At the end of a lifter's arm, the hook's eye has to sit 83 mm lower than the arm, so that a hanging pane leans less. The arm is 60 x 60 x 4 mm square steel tube. From the point where its axis ends, the eye's crown is 110 mm forward and 83 mm down; the eye is a U of 20 mm round bar whose two parallel legs leave 60 mm between them and must both be held. The hoist pulls 4.56 kN forward and up to 9 degrees upward, away from the arm. Make 400 a year.

The piece must turn a corner with the arm's section and fit between legs 60 mm apart. The arm's own tube does both: 60 x 60 x 4 in S355, one stock size for two pieces, with flat sides for the legs.

One end is sawn at 45 degrees to match a mitre on the arm, the other square. As sawn it measures 85 mm on its axis, 115 on the long side and 55 on the short, so the lower end finishes 2 mm below the axis of the eye's bar and the legs lie along the tube's sides.

At the mitre the pull makes 4.5 kN × 83 mm plus 0.71 kN × 110 mm, about 450 N m. Over 14.9 cm³ that is 30 MPa, so the butt weld needs no gusset. The outer corner is rounded to 8 mm after welding, which takes away the sharp point and still leaves metal over the inside corner.

CAD program (build123d, mm):

```python
"""Dogleg. The origin is the middle of its square lower end; the arm's axis ends at z = 85, and forward is -Y.
LIFT_Z and DOGLEG_LOW are heights in the whole lifter; only their difference counts here."""

from build123d import *

TUBE_WALL = 4
TUBE_R = 6
LIFT = 60
LIFT_Z = 197
DOGLEG_LOW = 112
LIFT_KNEE_R = 8  # leaves 2.3 mm over the mitre's inside corner; 13.7 would cut through


def box_section(w, h):
    with BuildSketch() as s:
        RectangleRounded(w, h, TUBE_R)
        RectangleRounded(w - 2 * TUBE_WALL, h - 2 * TUBE_WALL, TUBE_R - TUBE_WALL, mode=Mode.SUBTRACT)
    return s.sketch


def knee_corner(y, z):
    """What is rounded off the outer corner of the lift arm's mitre, which lies at y, z."""
    with BuildPart() as p:
        with BuildSketch(Plane.YZ):
            with Locations((y, z)):
                Rectangle(2 * LIFT_KNEE_R, 2 * LIFT_KNEE_R)
            with Locations((y + LIFT_KNEE_R, z - LIFT_KNEE_R)):
                Circle(LIFT_KNEE_R, mode=Mode.SUBTRACT)
        extrude(amount=LIFT, both=True)
    return p.part


with BuildPart() as p:
    extrude(box_section(LIFT, LIFT), LIFT_Z - DOGLEG_LOW + LIFT)
    split(bisect_by=Plane((0, 0, LIFT_Z - DOGLEG_LOW), z_dir=(0, -1, -1)))
    add(knee_corner(-LIFT / 2, LIFT_Z - DOGLEG_LOW + LIFT / 2), mode=Mode.SUBTRACT)

result = p.part
```
